The rear end of a lens housing in a laser sorter is open. It needs a closure that lets the laser in and keeps dust and stray light out.

- Housing end: 18 square with 2 mm corner radii, and a 12.5 bore in its middle.
- Threads in the housing: M2, 4.5 deep, at (−6.8, 6.8) and (6.8, −6.8) from the bore's axis.
- Beam: open, up to 3 wide, parallel to the axis. During alignment the housing moves up to 0.75 off it, and the beam must not be clipped.
- It comes off whenever the lens inside is changed.
- One for each sorter, 60 a year.

The beam sets the one size that matters. Three millimetres wide and 0.75 off centre, it needs a 4.5 hole. I make it 5.1, which still covers five sixths of the bore's area.

The rest follows the housing: 18 square with the same corner radii, so no edge stands out to catch a sleeve. It is milled from 6061 and painted.

It is 4 thick. An M2 × 8 screw then has 4 mm left for the housing's thread, ten turns. Two plain 2.4 holes on the diagonal take the screws, about 2.2 clear of the edge of the housing's bore. At this thickness I drill them on the mill, since a laser cuts holes narrower than the plate is thick poorly.

The part in build123d (millimetres):

```python
"""Expander cap."""

from itertools import product as combinations
from types import SimpleNamespace as Sizes
from build123d import *

CLEARANCE = {2: 2.4, 3: 3.4, 4: 4.5, 5: 5.5, 6: 6.6}
UPRIGHT = Sizes(t=10, width=18, foot=46, axis=128, bevel=5, bevel_end=102, screws=(5, 38), dowel=17, sink=4.5,
                head=18, shoulder=17, nose=40, nose_width=12, under=8, blend=6, beam=5.1, lens=(8.1, 2.5), stem_depth=13, stem_lock=3.5, clip_screw=35, plate_screw=6.8)
FIBRE = Sizes(size=19, t=8, corner=2, cover_t=2, screws=6.8, nut_room=11)
HOUSING = Sizes(length=61, corner=2, bore=12.5, bore_depth=44, slot=(3.4, 8, 55), slot_end=7, cap_t=4, cell=(12.4, 14), cell_bore=5.1, cell_at=9)
UP = (0, 0, 1)
CUT = Mode.SUBTRACT
STANDING, HANGING = (Align.CENTER, Align.CENTER, Align.MIN), (Align.CENTER, Align.CENTER, Align.MAX)


def both(half, about=0):
    return about - half, about + half


def on(out, x, y, z):
    """Places on a face that looks along out; a coordinate may be a tuple, for a pattern."""
    spread = [v if isinstance(v, (tuple, list)) else (v,) for v in (x, y, z)]
    return [Location(Plane(origin=point, z_dir=out)) for point in combinations(*spread)]


def sunk(places, depth):
    return [place * Pos(0, 0, -depth) for place in places]


def slab(x, y, z, corner=0, along=Axis.Z, mode=Mode.ADD):
    """A block between two values of each coordinate, with its edges along one axis rounded."""
    (x0, x1), (y0, y1), (z0, z1) = sorted(x), sorted(y), sorted(z)
    block = Solid.make_box(x1 - x0, y1 - y0, z1 - z0, Plane((x0, y0, z0)))
    add(block.fillet(corner, block.edges().filter_by(along)) if corner else block, mode=mode)


def rod(places, d, span, mode=Mode.ADD):
    with Locations([place * Pos(0, 0, min(span)) for place in places]):
        Cylinder(d / 2, abs(span[1] - span[0]), align=STANDING, mode=mode)


def drill(places, d, depth, end="through"):
    """Holes that go "through" or end "flat" or "blind", in the drill's point; fits are "reamed" through, blind for a "dowel", or "bored"."""
    rod(places, d, (-depth, 0), CUT)
    if end in ("blind", "dowel"):
        with Locations(sunk(places, depth)):
            Cone(0, d / 2, 0.3 * d, align=HANGING, mode=CUT)


FIBRE_SCREWS = [(-FIBRE.screws, FIBRE.screws), (FIBRE.screws, -FIBRE.screws)]


def corner_screws(z):
    return [place for x, y in FIBRE_SCREWS for place in on(UP, x, y, z)]


def end_cover(size, t, hole):
    slab(both(size / 2), both(size / 2), (0, t), corner=FIBRE.corner)
    drill(on(UP, 0, 0, t), hole, t)


with BuildPart() as cap:
    end_cover(UPRIGHT.head, HOUSING.cap_t, UPRIGHT.beam)  # its hole takes no fibre, but the open laser beam
    drill(corner_screws(HOUSING.cap_t), CLEARANCE[2], HOUSING.cap_t)

result = cap.part
```
